- The sloping step in a vehicle's shell between its low front deck and its higher body.
- Datum: deck's top face for height; x to the rear from the front edge of the upper rim at mid-width.
- Upper rim: underside 81 mm up. Its front edge is straight for ±52 mm, then runs back at 30°.
- Deck: reaches back to x -69 in the middle and follows the same line. Its top edge is rounded at 4 mm along the sides.
- Side skins: outer faces at ±395 mm. Their edge rises at 45° from x +157 at deck height.
- A scanner hood 118 mm wide and 47 mm high passes through the middle and comes off separately.
- Hands may lean on it; no other load.
- 200 a year; welded and painted with the shell.

The skins' edges already rise at 45°, so the slope does too. It meets the deck at x -81, 12 mm ahead of the deck's rear edge, which gives the weld something to stand on.

I make it in one piece from 2 mm S235 sheet. Two creases at ±52 mm turn it into the 30° sweep, and each end is rolled at 30 mm radius into the side, with 8 mm left straight so that the seam lies on flat metal. Separate panels would put visible welds on the creases.

The opening for the hood is 122 mm wide and reaches 50 mm up, measured on the outer face. Its edges are square to the sloping sheet, so the inner face comes closer to the hood: 1.2 mm at each side and 1.6 mm above. A band 31 mm high stays above and ties both halves together. The lower edge is cut square and stands on its inner corner, leaving a natural groove for the weld. Only at the ends, where the sheet turns upright over the deck's rounded edge, does it stand clear: there the weld has a gap of 2 mm to fill at the inner face, and more outside.

The part in CadQuery (millimetres):

```python
"""Shoulder. The origin is the vehicle's: the deck's top face lies at z 162, the front edge of the upper rim at x -366."""

import math
import cadquery as cq

HALF_W = 395
SKIN_T = 2
DECK_Z = 162
BODY_Z = 248
LID_T = 5
SHOULDER_X, SHOULDER_FLAT, SHOULDER_SWEEP = -447, 52, 30  # foot of the shoulder, half its flat middle, its sweep
SHOULDER_R, SHOULDER_TAIL = 30, 8  # it leans 45 degrees and rolls into the side
SLOT_Y = 61
SLOT_TOP = 212


def tan(degrees):
    return math.tan(math.radians(degrees))


def shoulder_x(y, z=DECK_Z):
    return SHOULDER_X + max(abs(y) - SHOULDER_FLAT, 0) * tan(SHOULDER_SWEEP) + z - DECK_Z


def depth(x):
    return (x - SHOULDER_X) / math.sqrt(2)


SHOULDER_ROLL = 90 - math.degrees(math.atan(tan(SHOULDER_SWEEP) / math.sqrt(2)))
SHOULDER_END = shoulder_x(HALF_W) + (SHOULDER_R * tan(SHOULDER_ROLL / 2) + SHOULDER_TAIL) * math.sqrt(2)  # the seam with the skirt, at the deck
RIM_Z = BODY_Z - LID_T

up_slope = cq.Plane((SHOULDER_X, 0, DECK_Z), (1, 0, -1), (1, 0, 1))
half = [(depth(SHOULDER_END), HALF_W), (depth(shoulder_x(HALF_W)), HALF_W), (0, SHOULDER_FLAT)]
foot = DECK_Z + SKIN_T * 0.72  # the square-cut lower edge stands on its inner corner
fold = (
    cq.Workplane(up_slope)
    .workplane(offset=-20)
    .polyline(half + [(u, -y) for u, y in half[::-1]])
    .close()
    .extrude(400)
    .edges("|(1,0,1)")
    .edges(">>(1,0,-1)[1]")
    .fillet(SHOULDER_R)
    .edges("|(1,0,1)")
    .edges(">>(1,0,-1)[0]")
    .fillet(2 * SKIN_T)
)
zone = (
    cq.Workplane("XY", origin=(0, 0, foot))
    .box(1200, 900, RIM_Z - foot, centered=(True, True, False))
    .cut(cq.Workplane("XY", origin=(0, 0, SLOT_TOP - 100)).box(1200, 2 * SLOT_Y, 100, centered=(True, True, False)))
)

# the outer skin: neither the level cuts, nor the back, nor the sides of the slot
skin = (
    fold.intersect(zone)
    .faces()
    .filter(lambda f: -0.1 < f.normalAt().z < 0.9 and abs(abs(f.Center().y) - SLOT_Y) > 0.1)
)
panels = [cq.Solid.makeSolid(face.thicken(-SKIN_T).Shells()[0]) for face in skin.vals()]
shoulder = cq.Workplane(obj=panels[0].fuse(*panels[1:]))

result = shoulder
```
